- Shuts the far end of an air muscle and ties it to a metal anchor.
- Datum: the anchor's face. The muscle lies above it.
- Anchor: a 5 mm hole, 7 mm deep, that opens into a strap slot. A 2 mm spring pin crosses it 3 mm below the face. The next muscle is 14 mm away.
- Muscle end: a gel tube, 9 or 11.4 mm inside, under a braid with a 0.5 mm wall. Once the plug is in, a hot die necks the tube's end down on it, to 8 mm outside and 5 mm inside.
- A ring 12 mm long is crimped over both, to a bore of 8.6 mm. The braid must also be gripped with no gel under it.
- Load: 70 N of pull, at up to 3 bar.
- Sweat and damp.
- 720 a year.

Gel creeps, so it mustn't carry the braid's pull. The plug therefore has two diameters under the ring. A 7.8 mm collar, 4.5 mm long, leaves 0.4 mm for the 0.5 mm braid and pinches it directly. Beyond it a 5.6 mm tail fills the gel tube and seals. Grooves in both give the crimp something to bite into, and the tail's last 2 mm taper to 4.6 mm, so that the tip's edge stays clear of the 5 mm neck. The tube itself goes on loose, before it is necked.

A 3 mm hexagon rests on the anchor. Below it a 4.9 mm shank goes 6.5 mm into the hole and ends short of the strap slot. Its cross hole is 2.3 mm, so the pin grips only the anchor and goes in easily. The section left there is 8 mm², which 70 N loads to 9 MPa.

All of it is turned from 8 mm hexagon bar in 6061-T6. The cross hole is square to a flat, so the flat can locate it in the drilling jig.

CAD program (FreeCAD, mm):

```python
"""Blind plug."""

import math

import FreeCAD as App
import Part
from FreeCAD import Vector

BLADDER_BORE = 5
HEX_AF = 8
HEX_H = 3
BARB_D = 5.6
BARB_L = 14
BARB_TIP_D = 4.6
BARB_LEAD = 2
COLLAR_D, COLLAR_L = 7.8, 4.5  # the ferrule pinches the braid on it, with no gel between
BARB_GROOVES, BARB_GROOVE_W = ((1.5, 7), (6.5, BLADDER_BORE), (9.5, BLADDER_BORE)), 1.5  # height over the hexagon, root diameter
SHANK_D = 4.9
SHANK_L = 6.5
PIN_AT = 3
PIN_HOLE = 2.3
EDGE_BREAK = 0.5


def end_fitting(height, stem):
    """A hexagon with the braid's collar and the bladder's tail over it. The stem's outline (r, z) runs from its tip to the hexagon."""
    collar, tip = height + COLLAR_L, height + BARB_L
    corner = HEX_AF / 2 / math.cos(math.radians(30))
    points = [Vector(corner * math.cos(math.radians(60 * i)), corner * math.sin(math.radians(60 * i)), 0) for i in range(6)]
    hexagon = Part.Face(Part.makePolygon(points + points[:1])).extrude(Vector(0, 0, height))

    outline = [(0, stem[0][1]), *stem, (COLLAR_D / 2, 0), (COLLAR_D / 2, collar), (BARB_D / 2, collar),
               (BARB_D / 2, tip - BARB_LEAD), (BARB_TIP_D / 2, tip), (0, tip)]
    points = [Vector(r, 0, z) for r, z in outline]
    turned = Part.Face(Part.makePolygon(points + points[:1])).revolve(Vector(0, 0, 0), Vector(0, 0, 1), 360)
    for z, root in BARB_GROOVES:
        base = Vector(0, 0, height + z)
        ring = Part.makeCylinder(root / 2 + 1, BARB_GROOVE_W, base).cut(Part.makeCylinder(root / 2, BARB_GROOVE_W, base))
        turned = turned.cut(ring)
    return hexagon.fuse(turned).removeSplitter()


blank = end_fitting(HEX_H, [(SHANK_D / 2 - EDGE_BREAK, -SHANK_L), (SHANK_D / 2, EDGE_BREAK - SHANK_L), (SHANK_D / 2, 0)])
plug = blank.cut(Part.makeCylinder(PIN_HOLE / 2, 2 * SHANK_D, Vector(0, -SHANK_D, -PIN_AT), Vector(0, 1, 0)))

result = plug
Part.show(result)
```
